- Job: carry a robot's cables up through the grease-filled drive of its turning base, and keep the grease out. The tube stands still.
- Datum: the base's seat, height 0. Below it the base has a 55 mm bore.
- Cables: a bundle 44 mm across, greased, twisting 170 degrees each way.
- A hollow gear with a 57 mm bore turns round the tube at up to 990 rpm, from 14 mm upward. Below 14 mm there is room 86 mm across.
- A 55 × 68 × 8 lip seal in the turning part above sits from 125 to 133 mm. It comes down over the tube blind.
- Above the seal is a 58 mm hole, free up to 137 mm.
- Spent grease must reach an 8 mm drain in the seat, 35 mm from the axis.
- Grease pressure: 1 bar while filling.
- 1,500 a year.

The tube has to fit between a 44 mm bundle and a 57 mm gear. A 48 mm bore leaves the cables 2 mm all round, and a 55 mm outside leaves the gear 1 mm, so the wall is 3.5 mm. I turn it from thick C45 tube, which also yields the foot flange.

The flange is 82 × 5 mm, held by four M4 screws. Their heads end at 9 mm, 5 mm under the gear. Four 8 mm holes lie between the screws, so one meets the drain whichever way the tube is fitted. Below the flange a spigot 8 mm long enters the base, with a groove for a 1.5 mm O-ring.

The top ends at 135 mm, just past the seal. A 25 degree cone from 51 mm opens the lip as the upper part comes down. The seal's track is hardened and ground, because the lip would wear a groove in soft steel.

The part in build123d (millimetres):

```python
"""Cable tube."""

import math
from typing import NamedTuple
from build123d import *

class Screws(NamedTuple):
    """A pattern of cap screws. points lie on the tapped face, and way points from there to the heads."""

    points: list
    way: tuple
    d: int
    length: int
    grip: float
    sink: float = 0  # height of the counterbore or spot face over the head's seat
    through: float = 0  # depth drilled where the hole breaks through
    washer: tuple = (0, 0, 0)  # bore, outside, thickness
    fine: float = 0  # the pitch, where it isn't the coarse one
    step: float = 1  # the depths of the tapped hole are rounded up to this

    @property
    def pitch(self):
        return self.fine or PITCH[self.d]

    @property
    def head(self):
        return self.grip + self.washer[2]

    @property
    def counterbore(self):
        return max(COUNTERBORE[self.d], self.washer[1] + 1)

    @property
    def thread(self):
        return self.step * math.ceil((self.length - self.head + 2 * self.pitch) / self.step)

    @property
    def drilled(self):
        return max(self.through, self.step * math.ceil((self.thread + 2.5 * self.pitch) / self.step))


class Bore(NamedTuple):
    """A stepped bore in a casting: from mouth inward, each step is (diameter, where it ends, whether it is a seat with a lead-in)."""

    axis: str
    centre: tuple
    mouth: float
    steps: list


class Turned(NamedTuple):
    """A round piece along z from start: each step, outside or inside, is (diameter, where it ends)."""

    start: float
    outside: list
    inside: list = []
    edge: float = 0.5
    cone: tuple = ()  # (diameter, z) where the lead-in for a lip seal begins
    mouth: float = 0  # chamfer at the bore's far end, where it is wider than edge


class Reducer(NamedTuple):
    """A cycloidal reducer: the case's seat at z = 0, the output face toward +z."""

    case: list
    carrier: int
    back: int
    face: int
    input_d: int
    crank_circle: int


def polar(radius, angle, centre=(0, 0)):
    return centre[0] + radius * math.cos(math.radians(angle)), centre[1] + radius * math.sin(math.radians(angle))


def ring(circle, angles, centre=(0, 0)):
    return [polar(circle / 2, a, centre) for a in angles]


def evenly(count, first=0):
    return [first + 360 * k / count for k in range(count)]


def on(axis, level, spots):
    return [{"x": (level, u, v), "y": (u, level, v), "z": (u, v, level)}[axis] for u, v in spots]


Z = (0, 0, 1)
PITCH = {3: 0.5, 4: 0.7, 5: 0.8, 6: 1, 8: 1.25, 10: 1.5, 12: 1.75, 16: 2}
CLEARANCE = {3: 3.4, 4: 4.5, 5: 5.5, 6: 6.6, 8: 9, 10: 11, 12: 13.5, 16: 18}
COUNTERBORE = {3: 6.5, 4: 8, 5: 10, 6: 11, 8: 15, 10: 18, 12: 20, 16: 34}
SLIP = 0.04
SEAL_CONE, CONE_TIP = 25, {45: 41.5, 55: 51}  # DIN 3760: angle and small end of the cone on a shaft that enters a lip seal
GROOVE_DEPTH = 0.8
J1_REDUCER = Reducer([(266, 54)], 196, 2, 62, 86, 140)
TUBE_SEAL = (55, 68, 8)
TUBE_RING = (52, 1.5)
DRUM_CEILING = 210
BASE_SEAT = 232
BASE_BORE = Bore("z", (0, 0), BASE_SEAT + 4, [(J1_REDUCER.carrier, BASE_SEAT, True), (55, DRUM_CEILING - 1, True)])
DRAIN = 8
DRAIN_RADIUS = 35
CABLE_TUBE = Turned(-8, [(55 - SLIP, 0), (82, 5), (TUBE_SEAL[0], 135)], [(48, 135)], 1, (CONE_TIP[TUBE_SEAL[0]], 135))
TUBE_GROOVE = (BASE_BORE.steps[1][0] - 2 * GROOVE_DEPTH * TUBE_RING[1], -5, -3)  # root, from, to
TUBE_SCREWS = Screws(on("z", BASE_SEAT, ring(70, evenly(4, 45))), Z, 4, 12, 5)


def spin(points, place=Location(), mode=Mode.ADD):
    """Revolves a closed run of (diameter, z) about the z axis of place."""
    with BuildSketch(Plane(place * Plane.XZ.location)) as half:
        Polygon(*[(d / 2, z) for d, z in points], align=None)
    revolve(half.sketch, Axis(place), mode=mode)


def sleeve(bore, outside, start, end, mode=Mode.ADD):
    spin([(bore, start), (outside, start), (outside, end), (bore, end)], mode=mode)


def pointing(point, way):
    return Plane(point, z_dir=way).location


def contour(piece, inside=False):
    """(diameter, z) along a turned piece, with a lead-in at every outer corner."""
    steps, sign, edge = piece.inside if inside else piece.outside, 1 if inside else -1, piece.edge

    def lead_in(d, z, way):
        if not inside and piece.cone[1:] == (z,):
            return [piece.cone, (d, z + way * (d - piece.cone[0]) / 2 / math.tan(math.radians(SEAL_CONE)))]
        size = max(edge, piece.mouth) if inside and z == steps[-1][1] else edge
        return [(d + 2 * sign * size, z), (d, z + way * size)]

    points, z = [], piece.start
    for k, (d, end) in enumerate(steps):
        before, after = (not 0 <= n < len(steps) or sign * (steps[n][0] - d) > 2 * edge for n in (k - 1, k + 1))
        points += lead_in(d, z, 1) if before else [(d, z)]
        points += lead_in(d, end, -1)[::-1] if after else [(d, end)]
        z = end
    return points


def turn(piece):
    spin(contour(piece) + (contour(piece, True) or [(0, piece.start), (0, piece.outside[-1][1])])[::-1])


def holes(pattern, points, seat):
    """One revolved hole at each point of a pattern; seat is where the piece lies in the pattern's frame."""
    with BuildPart(mode=Mode.PRIVATE) as hole:
        spin(points)
    with Locations(*[seat.inverse() * pointing(p, pattern.way) for p in pattern.points]):
        add(hole.part, mode=Mode.SUBTRACT)


def spot_faced(s, d, floor, height, seat=Location()):
    holes(s, [(0, floor), (d, floor), (d, floor + height), (0, floor + height)], seat)


def cleared(*patterns, seat=Location()):
    for s in patterns:
        spot_faced(s, CLEARANCE[s.d], -0.5, s.grip + 1, seat)
        if s.sink:
            spot_faced(s, s.counterbore, s.grip, s.sink, seat)


TUBE_SEAT = Pos(0, 0, BASE_SEAT)

with BuildPart() as tube:
    turn(CABLE_TUBE)
    sleeve(TUBE_GROOVE[0], TUBE_GROOVE[0] + 4, *TUBE_GROOVE[1:], Mode.SUBTRACT)
    cleared(TUBE_SCREWS, seat=TUBE_SEAT)
    with PolarLocations(DRAIN_RADIUS, len(TUBE_SCREWS.points)):
        Hole(DRAIN / 2)

result = tube.part
```
